The second spindle of our lathe travels 920 mm through the chips at 40 m/min and needs a hood over its headstock, motor and chuck cylinder. Zero is the spindle axis: u up the slope, w square off it, lengths back from the nose.

Inside: the headstock reaches 150 mm to each side and above; the riser under it reaches 163 mm to each side. A front plate sits at 142 mm. A rear plate at 940 mm must come off for service.

Outside: the upper turret's hood comes to u 183, its screw heads to u 180. The lower turret's hood comes to u −175 up to w 115, and from there slants to −130/202; its wiper comes to u −174. Covers below lie at w −290.

A cable chain lies in a trough on the roof. One of its M6 bolts reaches 5 mm below the trough, at u 78, 917 mm back. Quantity: 40 a year.

The hood has to fit between the riser and two turret hoods. It is 2 mm stainless 304, laser-cut and folded into a long inverted U, 798 mm from front plate to rear plate.

At 336 mm wide it leaves 3 mm inside at each side of the riser. Outside, 12 mm remain to the screw heads on the upper turret's hood and 6 mm to the wiper on the lower one's. The roof, at w 168, clears the headstock by 16 mm.

Both upper edges are cut off at 45° by 58 mm. A square corner at −168/168 would stand about 20 mm inside the path of the lower turret's hood. The sides end at w −282, above the covers.

At the rear a tab of 24 × 160 mm is folded in from each side, before the main bends. Each has an M5 thread, so the rear plate unscrews from behind. A 6.6 mm hole in the roof lets the chain's bolt through.

CAD program (OpenSCAD, mm):

```openscad
// Sub hood. x points down the slope (x = -u), y is w, and z points forward out of the nose, so lengths back from it are negative.

$fn = 96;

MAIN_NOSE_X = -690;
NOSE_TO_NOSE = 1148;
SUB_NOSE_X = MAIN_NOSE_X + NOSE_TO_NOSE;
SHEET = 2;
HEADSTOCK_Z = [-520, -142];
SUB_HOOD = [[-168, -282], [-168, 110], [-110, 168], [110, 168], [168, 110], [168, -282]];
SUB_HOOD_END_Z = -940;
SUB_HOOD_TAB = [24, 160];

CHAIN_END = [40, 4];  // length and thickness of a chain's end plate
CHAIN_AT = [930, 112];  // the centre of the chain's bend: along the spindle from the machine's zero, as the noses are, and up the slope from the spindle axis
CHAIN_LYING = 465;
CHAIN_WIDTH = 135;
BOLT_CLEARANCE = 6.6;  // M6
END_SCREW = 5;

side = SUB_HOOD[5][0];
end = SUB_HOOD_END_Z;
width = SUB_HOOD_TAB[0];
length = SUB_HOOD_TAB[1];
end_screw_x = side - width + 8;
bolt_x = CHAIN_WIDTH / 4 - CHAIN_AT[1];
bolt_z = SUB_NOSE_X - CHAIN_AT[0] - CHAIN_LYING + CHAIN_END[0] / 2;
eps = 0.1;

// Section of sheet folded around the inside of a closed outline, with an inside radius of one thickness.
module folded(corners, thick = SHEET) {
    difference() {
        offset(r = 2 * thick) offset(delta = -2 * thick) polygon(corners);
        offset(r = thick) offset(delta = -2 * thick) polygon(corners);
    }
}

module shell() {
    low = SUB_HOOD[0][1];
    extra = 20;
    translate([0, 0, end])
        linear_extrude(HEADSTOCK_Z[1] - end)
            difference() {
                folded(concat([[-side, low - extra]], [for (i = [1:4]) SUB_HOOD[i]], [[side, low - extra]]));
                // the open side
                translate([-side - 1, low - extra - 1]) square([2 * side + 2, extra + 1]);
            }
}

module tab() {
    rotate([90, 0, 0])
        linear_extrude(length, center = true)
            intersection() {
                folded([[side - 2 * width, end], [side, end], [side, end + 50], [side - 2 * width, end + 50]]);
                translate([side - width, end]) square([width, 10]);
            }
}

module notch() {
    translate([side - 2 * SHEET, -length / 2 - 2 * SHEET, end - eps])
        cube([4 * SHEET, length + 4 * SHEET, 3 * SHEET + eps]);
}

difference() {
    union() {
        difference() {
            shell();
            for (way = [0, 1]) mirror([way, 0, 0]) notch();
        }
        // a tab on each side takes the end plate's screws
        for (way = [0, 1]) mirror([way, 0, 0]) tab();
    }

    // the chain's bolt
    translate([bolt_x, SUB_HOOD[2][1] + eps, bolt_z])
        rotate([90, 0, 0])
            cylinder(d = BOLT_CLEARANCE, h = SHEET + 2 * eps);

    // tapped holes for the end plate's screws
    for (x = [-end_screw_x, end_screw_x])
        translate([x, 0, end - eps])
            cylinder(d = END_SCREW, h = SHEET + 2 * eps);
}
```
